On a plant-scanning robot, an upright column guides a slider that carries a 50 kg imager up and down by 500 mm. Heights count from the middle of the plate that holds the column. That plate is on the rear face, with four M8 screws at ±20 mm across and ±40 mm in height. On one side face lies a ball rail 20 mm wide, from 835 mm below to 45 mm above, its M5 screws 20 mm ahead of the column's centre line. The front face takes the lift's upper mount, by four M8 screws at ±20 mm across, 70 and 140 mm above. A warning lamp with a 12 mm long M8 stud may stand on top, on the outer side. One design must serve left and right. Keep it within 950 mm below and 200 mm above. Outdoors; four a year.

Three faces need rows of threads, all 20 mm off the centre line. Slotted aluminium profile of 80 x 80 mm on a 40 mm grid has its slots exactly there, so slot nuts take plate, rail and lift mount with no drilling, and the rail can be shifted and aligned at fitting. A steel tube would be cheaper by the metre, but would need a machined seat for the rail and some sixteen tapped holes.

The length is 1,050 mm, from 885 mm below the plate's middle to 165 mm above it. That carries the ball rail over its full length, with 50 mm beyond its lower end, and backs both rows of the lift mount's screws.

The profile's core holes are tapped M8, 20 mm deep, at two places on top, left and right of the centre. The lamp can use the outer one on either side of the robot, so one piece serves both. The only work is sawing and two threads.

The part in build123d (millimetres):

```python
"""Guide column. z = 0 is its lower end, 885 below the plate's middle; y points forward. GUIDE_Z holds the heights of its ends above the ground."""

from functools import cache
from build123d import *

Z = Vector(0, 0, 1)
CUT = Mode.SUBTRACT
GRID, SLOT_W, SLOT_LIP, SLOT_ROOM, SLOT_DEEP, CORE_D, PROFILE_R, PROFILE_SKIN = 40, 8.2, 4.5, 20, 12.3, 6.8, 4, 3.5
COLUMN_W = 80
GUIDE_Z = (700, 1750)
LAMP_THREAD = 20


def rod(d, starts, way, length, mode=Mode.ADD):
    add([Solid.make_cylinder(d / 2, length, Plane(start, z_dir=way)) for start in starts], mode=mode)


def drill(d, starts, way=-Z, depth=500):
    rod(d, starts, way, depth, CUT)


def both(size):
    return -size / 2, size / 2


def outline(points, plane=Plane.XY, r=0):
    """A sketch through corners (x, y) or (x, y, radius)."""
    with BuildSketch() as sketch:
        add(Face(Wire.make_polygon([p[:2] for p in points])))
        for p in points:
            if radius := p[2] if len(p) > 2 else r:
                fillet(sketch.vertices().sort_by_distance((p[0], p[1], 0))[0], radius)
    return plane * sketch.sketch


def slots(size):
    return [GRID * (k + 0.5) - size / 2 for k in range(round(size / GRID))]


@cache
def profile_section(w, h):
    slot = [(SLOT_W / 2, 1), (SLOT_W / 2, -SLOT_LIP), (SLOT_ROOM / 2, -SLOT_LIP), (SLOT_ROOM / 2, -7.5), (4.7, -SLOT_DEEP)]
    groove_section = outline(slot + [(-x, y) for x, y in slot[::-1]])
    with BuildSketch() as section:
        RectangleRounded(w, h, PROFILE_R)
        for turn, (along, out) in zip((0, 90, 180, 270), ((w, h), (h, w)) * 2):
            with Locations(*[Rot(0, 0, turn) * Pos(x, out / 2) for x in slots(along)]):
                add(groove_section, mode=CUT)
        with Locations(*[(x, y) for x in slots(w) for y in slots(h)]):
            Circle(CORE_D / 2, mode=CUT)
        RectangleRounded(w - 53, h - 53, 2, mode=CUT)
        with Locations(*[(0, y + GRID / 2) for y in slots(h)[:-1]]):
            RectangleRounded(w - 2 * PROFILE_SKIN, 14, 2, mode=CUT)
        RectangleRounded(14, h - 2 * PROFILE_SKIN, 2, mode=CUT)
    return section.sketch


with BuildPart() as column:
    extrude(profile_section(COLUMN_W, COLUMN_W), GUIDE_Z[1] - GUIDE_Z[0])
    drill(8, [(x, -GRID / 2, GUIDE_Z[1] - GUIDE_Z[0]) for x in both(GRID)], -Z, LAMP_THREAD)

result = column.part
```
